An enclosed mains power supply, 99 × 97 × 30 mm and 300 g, has to be carried above the floor of a laboratory instrument that may stand in spilled liquid up to 14 mm above the bench. From the middle of its base the supply has M3 threads, 4 mm deep, at (±27.5, 0); the floor offers four M3 standoffs at (±55, ±40), with their tops 21 mm above the bench. The supply has its own earth lead, and the part between them must be earthed through its screws. The maker needs 80 a year.

The supply's two threads don't line up with the four standoffs, so a flat plate joins the two patterns. It is laser-cut from 2 mm aluminium, 120 × 97 with 3 mm corners, and needs no bend: 300 g is only 3 N.

All six holes are 3.4 mm. The standoff screws sit 5.5 mm outside the supply's ends, so a driver reaches them from above with the supply already mounted. The supply's own screws enter from below. An M3 × 5 leaves 3 mm in the 4 mm thread, and its head hangs 1.7 mm under the plate, still 5 mm above the highest spill.

The plate is tumbled to take off the burrs and left bare, because a coating would break the earth path through the screws.

CAD program (build123d, mm):

```python
"""Supply plate."""

from build123d import *

PLATE = 2  # aluminium sheet inside
SUPPLY_W = 97
SUPPLY_HOLES = (-27.5, 27.5)
SUPPLY_PLATE_L, SUPPLY_POSTS = 120, [(x, y) for x in (-55, 55) for y in (-40, 40)]
CLEAR = {3: 3.4, 4: 4.5, 8: 8.4}
CUT = Mode.SUBTRACT

with BuildPart() as plate:
    with BuildSketch():
        RectangleRounded(SUPPLY_PLATE_L, SUPPLY_W, 3)
        with Locations(*SUPPLY_POSTS, *[(x, 0) for x in SUPPLY_HOLES]):
            Circle(CLEAR[3] / 2, mode=CUT)
    extrude(amount=PLATE)

result = plate.part
```
